This is the upright of a plate-loaded gym machine. Heights are from its lower end.

- It passes down through a flat-oval foot, 50 mm high with 3 mm walls, whose top is at 48 mm.
- A 45° brace, 80 x 40 mm, comes in from the front; its axis meets the column's at 318 mm.
- A 45 mm sleeve for the plate storage bar crosses it from side to side at 724 mm.
- A 40 mm square bracket leaves to the front at 1,116 mm.
- A 120 x 40 mm cross tube lies on its top end at 1,148 mm.

Sideways, the worst load is one side's plates alone: 440 N·m at the head. The head may move no more than 2 mm, or the machine feels loose. Both sides together pull it forward with about 650 N·m. Indoor use, wiped with disinfectant. Yearly need: 200.

Loads come from the side and from the front, so a round tube suits: it is equally stiff both ways. I take 101.6 x 3 mm in S355. Over 1,100 mm above the foot, 440 N·m moves the head sideways by about 1.1 mm, and 650 N·m moves it forward by less than 1.7 mm. A 60.3 x 3 tube would move 5.7 mm sideways.

Stress is low. The full section sees 20 MPa sideways and 29 MPa forward. Beside the sleeve's opening, which cuts away the two outermost sides, the sideways load gives about 41 MPa even if the welded sleeve adds nothing.

The tube is sawn square at both ends, 1,148 mm long. The only machining is the 45.25 mm opening through both walls at 724 mm, which leaves 0.25 mm for the sleeve to slip in before welding. The brace and bracket are coped to the column, so it needs no other cuts. It is powder-coated with the frame.

CAD program (OpenSCAD, mm):

```openscad
// Column.

$fn = 96;

SHOE_WALL = 4;
COLUMN_D = 101.6;
COLUMN_WALL = 3;
COLUMN_L = 1148;
COLUMN_Z = SHOE_WALL + 2;  // it passes through the rear foot and is welded to both walls
PEG_Z = 730;
PEG_SLEEVE_HOLE = 45.25;

module peg_hole() {
    translate([0, 0, PEG_Z - COLUMN_Z])
        rotate([0, 90, 0])
            cylinder(d = PEG_SLEEVE_HOLE, h = 2 * COLUMN_D, center = true);
}

module column() {
    difference() {
        linear_extrude(COLUMN_L)
            difference() {
                circle(d = COLUMN_D);
                circle(r = COLUMN_D / 2 - COLUMN_WALL);
            }
        peg_hole();
    }
}

column();
```
